This is the bottom plate of a driverless pallet stacker's welded chassis. It ties mast, legs and ribs together and carries the bumper. 150 a year. Datum: the steering axis, x toward the forks.

- Two mast rails, x 86 to 186, y ±240 to ±280, stand on it 32 mm above the floor.
- Leg bars butt against it at x = 86, y ±140 to ±240.
- Two ribs, x -125 to 86, y ±182 to ±192, and two wing plates, x 186 to 194, y ±260 to ±414, stand on it.
- The body's skirt, fitted after the drive unit, stands on it too: front at x = -137, sides at y ±410, front corners cut off by 95 mm at 45 degrees.
- Ground clearance: at least 15 mm.
- A drive unit 280 mm across is raised through it on the axis.
- Castors swivel at (-18, ±288) and sweep an 82 mm radius at this level.
- Tools up to 55 mm across must reach (-70, ±150) from below.
- The bumper has four M8 screws at x = -175, y ±100 and ±300, and an M4 screw from below at (150, ±430).
- A 4 mm bumper cable comes in from the front at y = 225.
- Indoors, with knocks on the bumper.

One flat plate can tie everything together and serve as the jig's base, so I laser-cut it from 12 mm S235. That puts its underside 20 mm above the floor, and gives the bumper's M8 screws one and a half diameters of thread with no nuts underneath.

The openings decide the outline. A 288 mm hole lets the drive unit through with 4 mm all round, and behind the axis it runs out between the legs. Ahead of it a strip 51 mm wide remains, which also carries the bumper screws. The skirt's front bridges the hole's edge for 105 mm. The castor holes are 180 mm, 8 mm clear of the sweeping wheels. From the middle, a 60 mm slot runs out on each side to the tool positions.

The M4 screws lie outside the body, so a small ear reaches out to each instead of the whole plate growing wider. The bumper's cable lies in a 12 mm slot, open at the front edge. The bumper's M8 holes are drilled and tapped after cutting; the M4 screws only pass through, in drilled 4.5 mm holes.

CAD program (build123d, mm):

```python
"""Floor plate. Here the steering axis is at x = -280, y = 0, and z = 0 is the plate's underside."""

import math
from build123d import *

SIDES = (-1, 1)  # near side (-y), far side (+y)
CLEAR = {3: 3.4, 4: 4.5, 5: 5.5, 6: 6.6, 8: 9, 10: 11, 12: 13.5, 16: 17.5}  # ISO 273 clearance holes
FRONT_X, REAR_X, SIDE_Y, CORNER = -417, -94, 410, 95
FRONT_Y, CORNER_X = SIDE_Y - CORNER, FRONT_X + CORNER
BUMPER_SCREWS = [(-455, y) for y in (-300, -100, 100, 300)]
BUMPER_END = (-130, 430)  # a screw from below holds each end down
FORK_Y = 190
LEG = (100, 60)
FLOOR_T = 12
LIP_X = -475
BAY_R = 144
EDGE_WAY = (-395, 225)
TOOL_WAY = 60
WING_T = 8
CASTOR_X = -298
CASTOR_Y = 288
CASTOR_HOLE = 180
MAST_X = -144
RAIL = (100, 40)
RAIL_FRONT = MAST_X - RAIL[0] / 2
STEER_X = -280
MODULE = 2.5
RING_TEETH = 110
PINION_TEETH = 22
PINION_ANGLE = 115
PINION_R = MODULE * (RING_TEETH + PINION_TEETH) / 2
PINION_X, PINION_Y = STEER_X + PINION_R * math.cos(math.radians(PINION_ANGLE)), PINION_R * math.sin(math.radians(PINION_ANGLE))


def both(half):
    """A whole outline from its half, mirrored in the second coordinate."""
    return [*half, *[(p[0], -p[1], *p[2:]) for p in reversed(half) if p[1]]]


def outline(points, plane=Plane.XY):
    """A polygon; a third number on a point rounds that corner."""
    flat = [p[:2] for p in points]
    if sum(a[0] * b[1] - b[0] * a[1] for a, b in zip(flat, flat[1:] + flat[:1])) < 0:
        flat.reverse()
    with BuildSketch(plane) as sketch:
        Polygon(*flat, align=None)
        for u, v, r in (p for p in points if len(p) == 3):
            fillet(sketch.vertices().sort_by_distance((u, v, 0))[0], r)
    return sketch.sketch


def holes(points, d, depth, plane=Plane.XY):
    """Round holes that start at the plane and run depth along its normal, or against it if negative."""
    with Locations(*[plane.location * Pos(u, v, depth / 2) for u, v in points]):
        Cylinder(d / 2, abs(depth), mode=Mode.SUBTRACT)


def block(x, y, z, mode=Mode.ADD):
    """A box between the given pairs of coordinates."""
    with Locations(((x[0] + x[1]) / 2, (y[0] + y[1]) / 2, (z[0] + z[1]) / 2)):
        Box(abs(x[1] - x[0]), abs(y[1] - y[0]), abs(z[1] - z[0]), mode=mode)


def slot(length, width, depth, plane, angle=90, mode=Mode.SUBTRACT):
    with BuildSketch(plane) as sketch:
        SlotOverall(length, width, rotation=angle)
    extrude(sketch.sketch, depth, mode=mode)


leg_out, (x, y) = FORK_Y + LEG[0] / 2, BUMPER_END
ear = [(x - 30, SIDE_Y + 6), (x - 16, y + 10, 6), (x + 16, y + 10, 6), (x + 30, SIDE_Y + 6)]
with BuildPart() as floor:
    extrude(outline(both([(LIP_X, FRONT_Y + 5, 10), (FRONT_X - 3, FRONT_Y + 5), (CORNER_X - 3, SIDE_Y + 6), *ear, (REAR_X + WING_T, SIDE_Y + 6),
                          (REAR_X + WING_T, leg_out), (RAIL_FRONT, leg_out), (RAIL_FRONT, BAY_R), (STEER_X, BAY_R)])), FLOOR_T)
    holes([(STEER_X, 0)], 2 * BAY_R, FLOOR_T)
    for s in SIDES:  # boring bar and drivers reach both pinions' places from below
        slot(PINION_R + TOOL_WAY, TOOL_WAY, FLOOR_T, Plane.XY.shift_origin(((STEER_X + PINION_X) / 2, s * PINION_Y / 2, 0)), s * PINION_ANGLE)
    holes(both([(CASTOR_X, CASTOR_Y)]), CASTOR_HOLE, FLOOR_T)
    holes(BUMPER_SCREWS, 8, FLOOR_T)
    holes(both([BUMPER_END]), CLEAR[4], FLOOR_T)
    block((LIP_X, EDGE_WAY[0] + 8), (EDGE_WAY[1] - 6, EDGE_WAY[1] + 6), (0, FLOOR_T), Mode.SUBTRACT)

result = floor.part
```
